Last gear in a robot's wheel drive: it turns the axle. 100,000 a year, two per robot.

Datum: end face of the axle's bush; z outboard along the axle.

- Axle: hexagon, 4.2 mm across flats, corners rounded to 4.7 mm across, from z 0.2 to 13.3.
- The gearbox cover faces it at z 13.6. Bush and cover are its only end stops.
- Driven by a steel pinion: 12 teeth, module 0.6, 20 degrees, profile shift +0.3, axis 14.4 mm away, teeth free from z 9.7 to 13.4.
- On the pinion's shaft a wheel 20.0 mm across turns at z 6.8 to 9.7 and must be cleared.
- Torque 0.48 N m at most, both directions; 88 rpm.
- Must slip on by hand. Greased.

At 14.4 mm and module 0.6 the 12-tooth pinion wants 36 teeth here, shifted in by 0.3. The tooth force is 0.48 N m / 10.8 mm = 44 N. A tooth is 1.35 mm high, 0.96 mm thick at the root and 3.3 mm wide. With the whole force at its tip that is 6 x 44 N x 1.35 mm / (3.3 mm x (0.96 mm)²), or roughly 117 MPa at the root, too much for a plastic tooth and easy for steel.

A rim alone would wander along the axle. A hub 9.9 mm long fills the way to the bush, so the gear is 13.2 mm long with 0.2 mm free at each end. The neighbouring wheel leaves 4.4 mm beside the axle's centre, so the hub has a radius of 4.1.

The hexagonal hole is 4.35 mm across flats. Its 0.15 mm of play lets the gear slip on, and torque centres it again. Teeth, hub and hexagon all run straight along one axis, so the part is pressed from powder, sintered and hardened, with no cutting.

The model, in build123d:

```python
"""Axle gear."""

import math
from functools import cache
from build123d import *

DRAFT = 0.6
MODULE, PRESSURE, BACKLASH, SHIFT = 0.6, 20, 0.08, 0.3
PINION_TEETH = 12
AXLE_TEETH = 36
LAYER = 3.3
AXLE_HEX = 4.2


def polar(r, angle, x=0, y=0):
    return x + r * math.cos(math.radians(angle)), y + r * math.sin(math.radians(angle))


def outline(points, blends=None):
    """A polygon; blends is one corner radius for all, or {corner: radius}."""
    with BuildSketch() as sketch:
        Polygon(*points, align=None)
        for k, r in (blends if isinstance(blends, dict) else {}).items():
            fillet(sketch.vertices().sort_by_distance(points[k])[0], r)
        if blends and not isinstance(blends, dict):
            fillet(sketch.vertices(), blends)
    return sketch.sketch


def drafted(sketch, z0, z1, slope=DRAFT):
    """The sketch at z0, extruded to z1 and drawn in by the draft (out, if it is negative)."""
    way = Vector(0, 0, math.copysign(1, z1 - z0))
    with BuildPart() as part:
        extrude(sketch.moved(Pos(0, 0, z0)), abs(z1 - z0), dir=way)
        if slope:
            draft([f for f in part.faces() if abs(f.normal_at().Z) < 0.5], Plane((0, 0, z0), z_dir=way), slope)
    return part.part


def boss(x, y, d, z0, z1, slope=DRAFT):
    """A round boss or pocket of diameter d at z0."""
    place = Plane((x, y, z0), x_dir=(1, 0, 0), z_dir=(0, 0, z1 - z0))
    if not slope:
        return Solid.make_cylinder(d / 2, abs(z1 - z0), place)
    return Solid.make_cone(d / 2, d / 2 - abs(z1 - z0) * math.tan(math.radians(slope)), abs(z1 - z0), place)


def bore(x, y, d, z0, z1):
    return boss(x, y, d, z0, z1, 0)


@cache
def gear_outline(teeth):
    """Involute spur teeth, the first on +x; pinions are shifted out, wheels in."""
    shift, alpha = (SHIFT if teeth == PINION_TEETH else -SHIFT), math.radians(PRESSURE)
    pitch = MODULE * teeth / 2
    base, tip, root = pitch * math.cos(alpha), pitch + MODULE * (1 + shift), pitch - MODULE * (1.25 - shift)
    involute = lambda a: math.tan(a) - a
    half = lambda r: math.degrees((math.pi / 2 + 2 * shift * math.tan(alpha) - BACKLASH / MODULE) / teeth + involute(alpha) - involute(math.acos(min(base / r, 1))))
    with BuildSketch() as sketch:
        with BuildLine():
            for a in (k * 360 / teeth for k in range(teeth)):
                for way in (-1, 1):
                    ThreePointArc(*(polar(r, a + way * half(r)) for r in (root, (root + 2 * tip) / 3, tip)))
                Line(polar(tip, a - half(tip)), polar(tip, a + half(tip)))
                Line(polar(root, a + half(root)), polar(root, a + 360 / teeth - half(root)))
        make_face()
    return sketch.sketch


AXLE_HUB = 8.2
HEX_PLAY = 0.15


def hexagon(across_flats, r=0):
    return outline([polar(across_flats / math.sqrt(3), a) for a in range(0, 360, 60)], r)


def axle_socket():
    return hexagon(AXLE_HEX + HEX_PLAY, 0.5)


@cache
def make_axle_gear():
    """Slips on the axle's hexagon, which centres it under torque, and lies between bush and cover.
    z = 0 is the inboard face of the teeth, 10.1 outboard of the bush's end face; z points outboard."""
    with BuildPart() as gear:
        extrude(gear_outline(AXLE_TEETH), LAYER, dir=(0, 0, 1))
        add(bore(0, 0, AXLE_HUB, 0, -3 * LAYER))
        add(drafted(axle_socket(), -3 * LAYER, LAYER, 0), mode=Mode.SUBTRACT)
    return gear.part


result = make_axle_gear()
```
